This piece bolts a servo motor to its machine and carries the front bearing, which sees 641 N radially. We need 60,000 a year. z runs back from the flange face.

Machine side: flange 80 square, four 7 mm holes on a 90 circle for M6 bolts with 12 mm washers, fitted from behind; pilot 70 h7, 3 high.

Bearing: 47 x 14, from z 5 to 19; its outer ring must slide. The rotor, 46 across, goes in through the bearing's bore once this piece is on the frame. In front of it lies a seal cover, 59.6 across, seated at z 1.5 by three M3 screws on a 53 circle.

Motor side: the frame starts at z 22 with a bore of 75.96. The potted winding, 71.2 across, reaches forward to z 19.3. From z 22.5 its resin fills the frame's bore, but for four pockets on the x and y axes, 19.2 wide and open down to the stator core at z 26. Four M4 bolts arrive at (35.5, 22) and every 90 degrees, tips at z 4.5. A 3 mm spring pin at (-35.5, 22) ends at z 8. Keep the corners clear for 10 mm bolt heads. Oil mist outside.

A flange, a bearing hub and five deep bosses in a thin shell suit die-cast A380, with 0.5 mm left on the faces that are turned. The flange is 8 thick at the bolts. From z 4 back the casting is hollow, with a wall of 2 mm at the rear and six ribs, 3 mm at the root, that brace the 53 mm hub on its floor.

Pilot, flange face and the 47.01 bearing bore are turned in one chucking, so the shaft runs true to the pilot. The bore goes straight through, which leaves the bearing free to slide and lets the rotor pass with 0.5 mm a side. The rear spigot is four arcs, 18 wide and 3.5 long, which stand in the resin's pockets and end 0.5 mm short of the core. Between the arcs the part as drawn does not clear the resin: the rear face is turned to z 22 only outside the spigot's 75.96, so slivers of the corner walls and bosses, up to 0.6 mm wide, stay as cast at z 22.5. They meet the resin with no gap and can hold this piece off the frame. The die must end them at z 21.5 inside a 76.4 circle, which leaves 1 mm.

The M4 threads start at z 12.5, below cored wells, and hold 8 mm of bolt, twice its diameter. Their drilled holes end 1.5 mm short of the flange face, so no oil gets in. Seats of 12.5 mm are milled into the corner channels, because a 12 mm washer would foul their walls.

The part in CadQuery (millimetres):

```python
"""Front bracket."""

import math
import cadquery as cq

BODY = 80
HALF = BODY / 2
FLANGE_T, FLANGE_R = 8, 7
MOUNT_PCD, MOUNT_D = 90, 7
PILOT_D, PILOT_H = 70, 3
WASHER_SEAT = (12.5, 2)  # behind each mounting hole, for a washer ISO 7089 M6
H6 = 0.01  # off the output shaft and the pilot
BEARING_PLAY = 0.01
SHRINK_TIGHT = 0.1  # frame on stator; 0.04 is left at the 90 C of rated duty
SEAT_GROWTH = (0.06, 0.03)  # the shrink fit widens the frame's front and rear seat
STOCK = 0.5  # on cast faces that are machined
LEAD_IN = 0.5
DRAFT = 1
CORE_DRAFT = 2.2
PITCH = {2: 0.4, 2.5: 0.45, 3: 0.5, 4: 0.7, 6: 1}  # ISO metric coarse
FRAME_Z = 22
FLAT, CHANNEL_R, EDGE_R = 25.8, 7, 1  # half the width of a flat
TIE_AT, TIE_D = (35.5, 22), 4
DOWEL_AT, DOWEL_D, DOWEL_L, DOWEL_IN = (-35.5, 22), 3, 20, 6
FRONT_BEARING, FRONT_BEARING_Z = (20, 47, 14, 28.6, 40), 5  # 6204-2RZ
RECESS_D, RECESS_Z = 60.4, 1.5
FRONT_FLOOR, FRONT_WALL, FRONT_HUB_D = 4, 2, 53
FRONT_SPIGOT_BORE, FRONT_SPIGOT_W, FRONT_SPIGOT_L = 71.8, 18, 3.5  # four arcs
BOSS_R, WELL_D, WELL_Z, TIE_THREAD = 4.2, 5.2, 12.5, 9.2  # cored bosses of the tie bolts and the dowel
FRONT_HUB_Z = FRONT_BEARING_Z + FRONT_BEARING[2]
RIB_T, RIBS = 2, 6
SEAL_PCD, SEAL_SCREW_D = 53, 3
SEAL_THREAD = 7
STATOR_D = 76


def slope(degrees):
    return math.tan(math.radians(degrees))


def around(points, count, first=0):
    """The points, repeated count times round the axis."""
    turned_points = []
    for k in range(count):
        a = math.radians(first + k * 360 / count)
        c, s = math.cos(a), math.sin(a)
        turned_points += [(p[0] * c - p[1] * s, p[0] * s + p[1] * c, *p[2:]) for p in points]
    return turned_points


def profile(points):
    """A closed outline through points; a third number rounds that corner."""
    turning = sum(a[0] * b[1] - a[1] * b[0] for a, b in zip(points, [*points[1:], points[0]]))
    corners = [cq.Vector(p[0], p[1], 0) for p in points[::1 if turning > 0 else -1]]
    sketch = cq.Sketch().face(cq.Wire.makePolygon(corners, close=True))
    for p in points:
        if len(p) > 2:
            sketch = sketch.reset().vertices(cq.selectors.NearestToPointSelector((p[0], p[1], 0))).fillet(p[2])
    return sketch.reset()


def turned(points):
    """A solid of revolution round the z axis, from its (radius, z) outline."""
    return cq.Workplane("XZ").placeSketch(profile(points)).revolve()


def cone(bottom, top, height):
    """A cone standing on z = 0."""
    return turned([(0, 0), (bottom, 0), (top, height), (0, height)])


def placed(tool, points, z=0):
    """The tool, repeated at each of the points."""
    shape = tool.val()
    return cq.Workplane("XY", origin=(0, 0, z)).pushPoints(points).eachpoint(lambda loc: shape.moved(loc), True)


def drill_depth(d, thread):
    return thread + 1.7 * PITCH[d]


def hole_mouth(r, sink, well):
    """A countersink; under a cast funnel, well deep, the hole goes straight on."""
    return [(0, well), (r, well)] if well else [(0, 0), (r + sink, 0), (r, -sink)]


def tapped_hole(d, thread, well=0):
    """A blind tapped hole, from z = 0 downward."""
    r, core, deep = d / 2, (d - PITCH[d]) / 2, drill_depth(d, thread)
    return turned([*hole_mouth(r, 0.15, well), (r, -thread), (core, -thread), (core, -deep), (0, -deep - core * slope(20))])


def dowel_hole(deep, well=0):
    """A drilled blind hole for a spring pin, from z = 0 downward."""
    r = DOWEL_D / 2
    return turned([*hole_mouth(r, 0.3, well), (r, -deep), (0, -deep - r * slope(20))])


TIE_BOLTS = around([TIE_AT], 4)
SEAL_SCREWS = around([(SEAL_PCD / 2, 0)], 3)
MOUNT_HOLES = around([(MOUNT_PCD / 2, 0)], 4, 45)
FRONT_SPIGOT_R = (STATOR_D - SHRINK_TIGHT + SEAT_GROWTH[0]) / 2
FRONT_SPIGOT_END = FRAME_Z + FRONT_SPIGOT_L
FRONT_BORE_R = (FRONT_BEARING[1] + BEARING_PLAY) / 2
FRONT_PILOT = [(PILOT_D / 2 - LEAD_IN, -PILOT_H), ((PILOT_D - H6) / 2, LEAD_IN - PILOT_H), ((PILOT_D - H6) / 2, 0)]
FRONT_BORE = [(RECESS_D / 2 + 0.3, -PILOT_H), (RECESS_D / 2, 0.3 - PILOT_H), (RECESS_D / 2, RECESS_Z), (FRONT_BORE_R + 0.3, RECESS_Z), (FRONT_BORE_R, RECESS_Z + LEAD_IN), (FRONT_BORE_R, FRONT_HUB_Z + 1)]
FRONT_SPIGOT = [(FRONT_SPIGOT_R - LEAD_IN, FRONT_SPIGOT_END), (FRONT_SPIGOT_R, FRONT_SPIGOT_END - LEAD_IN), (FRONT_SPIGOT_R, FRAME_Z)]
FRONT_BOSSES = [*TIE_BOLTS, DOWEL_AT]
FRONT_DOWEL_Z = FRAME_Z + DOWEL_IN - DOWEL_L


def front_room():
    """What the die leaves hollow between the wall and the bearing's hub."""
    back, deep, lean = FRAME_Z + STOCK, FRAME_Z + STOCK - FRONT_FLOOR, slope(CORE_DRAFT)
    half, flat = HALF - FRONT_WALL - 0.4, FLAT - FRONT_WALL
    # Drawn with its floor up, then turned over
    room = (
        cq.Workplane("XY")
        .placeSketch(profile(around([(half, flat, 2), (flat, flat, CHANNEL_R + FRONT_WALL), (flat, half, 2)], 4)))
        .extrude(deep, taper=CORE_DRAFT)
        .faces(">Z")
        .edges()
        .fillet(1)
        .rotate((0, 0, 0), (1, 0, 0), 180)
        .translate((0, 0, back))
    )
    return room.cut(placed(cone(BOSS_R + lean * deep, BOSS_R, deep), FRONT_BOSSES, FRONT_FLOOR))


def front_casting():
    back, end, inside, hub = FRAME_Z + STOCK, FRONT_SPIGOT_END + STOCK, FRONT_SPIGOT_BORE / 2, FRONT_HUB_D / 2
    lean, bore, waist = slope(CORE_DRAFT), FRONT_BORE_R - 0.4, (RECESS_Z + FRONT_HUB_Z) / 2
    spread = 2 * lean * (end - FRONT_FLOOR)
    arcs = (
        cq.Workplane("XY", origin=(0, 0, FRONT_FLOOR))
        .polarArray(inside, 0, 360, 4)
        .rect(12 + spread, FRONT_SPIGOT_W + spread)
        .extrude(end - FRONT_FLOOR, taper=CORE_DRAFT)
    )
    spigots = turned([(inside - lean * (end - FRONT_FLOOR), FRONT_FLOOR), (HALF - 1, FRONT_FLOOR), (HALF - 1, back), (FRONT_SPIGOT_R + STOCK + 0.2, back), (FRONT_SPIGOT_R + STOCK, end), (inside, end)]).intersect(arcs)

    flange = (
        cq.Workplane("XY", origin=(0, 0, -STOCK))
        .placeSketch(cq.Sketch().rect(BODY, BODY).vertices().fillet(FLANGE_R))
        .extrude(FLANGE_T + STOCK, taper=DRAFT)
    )
    body = (
        cq.Workplane("XY", origin=(0, 0, -STOCK))
        .placeSketch(profile(around([(HALF, FLAT + 0.4, EDGE_R + 0.4), (FLAT + 0.4, FLAT + 0.4, CHANNEL_R - 0.4), (FLAT + 0.4, HALF, EDGE_R + 0.4)], 4)))
        .extrude(back + STOCK, taper=DRAFT)
    )
    casting = flange.union(body).cut(front_room()).union(spigots)
    # Pilot, and the bearing's hub
    casting = casting.union(turned([(0, -PILOT_H - STOCK), (PILOT_D / 2 + STOCK, -PILOT_H - STOCK), (PILOT_D / 2 + STOCK + 0.2, -STOCK), (hub + 3, FRONT_FLOOR), (hub + lean * (FRONT_HUB_Z - FRONT_FLOOR), FRONT_FLOOR, 1.5), (hub, FRONT_HUB_Z, 0.8), (0, FRONT_HUB_Z)]))
    # Ribs, and bosses for the seal cover's screws
    ribs = (
        cq.Workplane("XY", origin=(0, 0, FRONT_FLOOR - 0.5))
        .polarArray(hub - 1 + (HALF - hub) / 2, 0, 360, RIBS)
        .rect(HALF - hub, RIB_T + 1)
        .extrude(FRONT_HUB_Z - FRONT_FLOOR - 1.5, taper=CORE_DRAFT)
    )
    casting = casting.union(ribs).union(placed(cone(3.4, 3.1, SEAL_THREAD + 1), SEAL_SCREWS, FRONT_FLOOR - 0.5))
    # Recess and bearing bore
    casting = casting.cut(turned([(0, -PILOT_H - STOCK), (RECESS_D / 2 - 0.4, -PILOT_H - STOCK), (RECESS_D / 2 - 0.8, RECESS_Z - STOCK, 0.8), (bore, RECESS_Z - STOCK), (bore - 0.4, waist), (bore, FRONT_HUB_Z), (0, FRONT_HUB_Z)]))
    # Cored leads: the mounting holes, and a well with a stepped pin in each boss
    casting = casting.cut(placed(cone(MOUNT_D / 2 - 0.5, MOUNT_D / 2 - 0.1, FLANGE_T + STOCK), MOUNT_HOLES, -STOCK))
    pin = turned([(0, FRONT_FLOOR), (1.1, FRONT_FLOOR), (1.4, WELL_Z), (WELL_D / 2 - 0.35, WELL_Z + 1), (WELL_D / 2, back), (0, back)])
    return casting.cut(placed(pin, FRONT_BOSSES))


mount_hole = turned([(0, 0), (MOUNT_D / 2 + 0.4, 0), (MOUNT_D / 2, 0.4), (MOUNT_D / 2, FLANGE_T + 1), (0, FLANGE_T + 1)])
washer_seat = cq.Workplane("XY").circle(WASHER_SEAT[0] / 2).extrude(WASHER_SEAT[1])
seal_hole = tapped_hole(SEAL_SCREW_D, SEAL_THREAD).rotate((0, 0, 0), (1, 0, 0), 180)

bracket = (
    front_casting()
    .cut(turned([(BODY, -PILOT_H - 1), (0, -PILOT_H - 1), (0, FRONT_BORE[-1][1]), *FRONT_BORE[::-1], *FRONT_PILOT, (BODY, 0)]))
    .cut(turned([(BODY, FRONT_SPIGOT_END + 1), (0, FRONT_SPIGOT_END + 1), (0, FRONT_SPIGOT_END), *FRONT_SPIGOT, (BODY, FRAME_Z)]))
    .cut(placed(mount_hole, MOUNT_HOLES))
    .cut(placed(washer_seat, MOUNT_HOLES, FLANGE_T))
    .cut(placed(seal_hole, SEAL_SCREWS, RECESS_Z))
    .cut(placed(tapped_hole(TIE_D, TIE_THREAD, 1), TIE_BOLTS, WELL_Z))
    .cut(placed(dowel_hole(WELL_Z - FRONT_DOWEL_Z + 0.5, 1), [DOWEL_AT], WELL_Z))
)

result = bracket
```
